- Task: hold a guide roller that steers a 635 kg rail vehicle along one rail.
- Datum: the vertical mounting face, the rail's top, and the roller's axis.
- Mounting plate: 9.5 mm steel, lower edge 10 mm above the rail's top, two M6 threads 32 mm above it and 16 mm either side of the axis.
- Rail: inner face 29.6 mm out from the mounting face, 40 mm deep.
- Roller: bought, 40 mm diameter, 26 wide, with a 6 mm neck and an M8 stud 14 long. Its axis is upright, and it must bear within the rail's depth.
- A wheel turns 29 mm out from the mounting face.
- Load: up to 900 N from the rail toward the mounting face, at the roller's mid-width.
- Dry, dusty hall. 240 needed yearly.

With a 20 mm roller radius and hardly any play, the axis must stand 9.5 mm out from the mounting face. That is the middle of a 19.05 mm bar, so a sawn piece of 6061 flat, 50.8 wide and 42 high, puts it there with no milling.

The underside sits 2 mm above the rail, and the roller then covers the rail from 4 to 30 mm below its top. The M8 thread is 17 deep for the 14 mm stud.

The load acts 19 mm below the block and tips it about the plate's lower edge. The screws are 22 mm above that edge, so together they pull 900 × 27 / 22 = 1.1 kN, little for two M6. They pass through 6.6 holes 30 mm up the block. Their heads end about 22 mm out from the mounting face, 7 mm short of the wheel.

CAD program (build123d, mm):

```python
"""Roller block.

The origin is on the roller's axis at the block's underside, 2 mm above the rail's top. z points up, and the mounting face is at y = 9.525.
"""

from build123d import *

Y = Vector(0, 1, 0)
Z = Vector(0, 0, 1)
UP = (Align.CENTER, Align.CENTER, Align.MIN)
BAR_S = 19.05
PITCH = {3: 0.5, 4: 0.7, 5: 0.8, 6: 1.0, 8: 1.25, 10: 1.5}
CORE = {3: 2.5, 4: 3.3, 5: 4.2, 6: 5.0, 8: 6.8, 10: 8.5}
CLEAR = {3: 3.4, 4: 4.5, 5: 5.5, 6: 6.6, 8: 9.0, 10: 11.0}
SIDE_BLOCK_HOLES = (-16, 16)


def drill(points, along, d, depth):
    with Locations(*[Plane(p, z_dir=along) for p in points]):
        Cylinder(d / 2, depth, align=UP, mode=Mode.SUBTRACT)


def tap(points, along, d, depth):
    """Blind tapped holes, drilled two pitches deeper than the thread."""
    drill(points, along, d, depth)
    drill(points, along, CORE[d], depth + 2 * PITCH[d])


# Carries the roller that guides the vehicle along its rail
with BuildPart() as holder:
    Box(50.8, BAR_S, 42, align=UP)
    tap([(0, 0, 0)], Z, 8, 17)
    drill([(d, BAR_S / 2, 30) for d in SIDE_BLOCK_HOLES], -Y, CLEAR[6], BAR_S)

result = holder.part
```
